An operator reads and controls a greenhouse robot at this panel, which closes the front of a welded steel box 346 x 228 mm with 20 mm corners. It carries a touchscreen with a 203 x 146 mm bezel and a 192 x 138 mm cut-out, and four 22 mm controls: a buzzer, a start button and a selector with 29 mm bezels, and an emergency stop with a 38 mm mushroom that may be struck with 200 N. Stop and selector must not turn in their holes, all are tightened from behind with 27 mm ring nuts, and hands may be gloved and wet. The yearly need is 50.

Screen and controls fit side by side, so the panel stays one flat sheet: 1.52 mm DC01 steel, laser-cut, welded to the box and powder-coated with it.

- **Screen:** its cut-out is centred 44 mm left of the middle and 3 mm above it, which frees a column on the right for the controls.
- **Controls:** two rows of two in 22.3 mm holes, 48 mm apart across and 87 mm apart in height. The mushroom clears the start button's bezel and the screen's bezel by 14.5 mm each, which leaves gloved fingers some room around it. The ring nuts have room for a spanner.
- **Notches:** the holes for stop and selector have a 3.2 mm slot for the control's lug.

The weld to the box supports the panel's edge. Whether repeated blows on the stop dent the sheet is to be tested on the first one.

The part in CadQuery (millimetres):

```python
"""Console face."""

import cadquery as cq

sheet = 1.52
control_hole, notch_w, notch_top = 22.3, 3.2, 12.95  # IEC 60947-5-1 mounting hole, with the notch for controls that are turned
console_w = 346
console_h = 228
console_r = 20
screen_x = -44
screen_z = 3
screen_hole = (192, 138)
stop_at, start_at, buzzer_at, selector_at = (91, 43), (139, 43), (91, -44), (139, -44)


def notches(body, points):
    """Keep controls from turning in their holes."""
    return (
        body.pushPoints([(x, y + notch_top / 2) for x, y in points])
        .rect(notch_w, notch_top)
        .cutThruAll()
    )


piece = (
    cq.Workplane("XY")
    .rect(console_w, console_h)
    .extrude(sheet)
    .edges("|Z")
    .fillet(console_r)
    .faces(">Z")
    .workplane(origin=(0, 0, 0))
    .moveTo(screen_x, screen_z)
    .rect(*screen_hole)
    .cutThruAll()
    .pushPoints([stop_at, start_at, buzzer_at, selector_at])
    .circle(control_hole / 2)
    .cutThruAll()
)
piece = notches(piece, [stop_at, selector_at])

result = piece
```
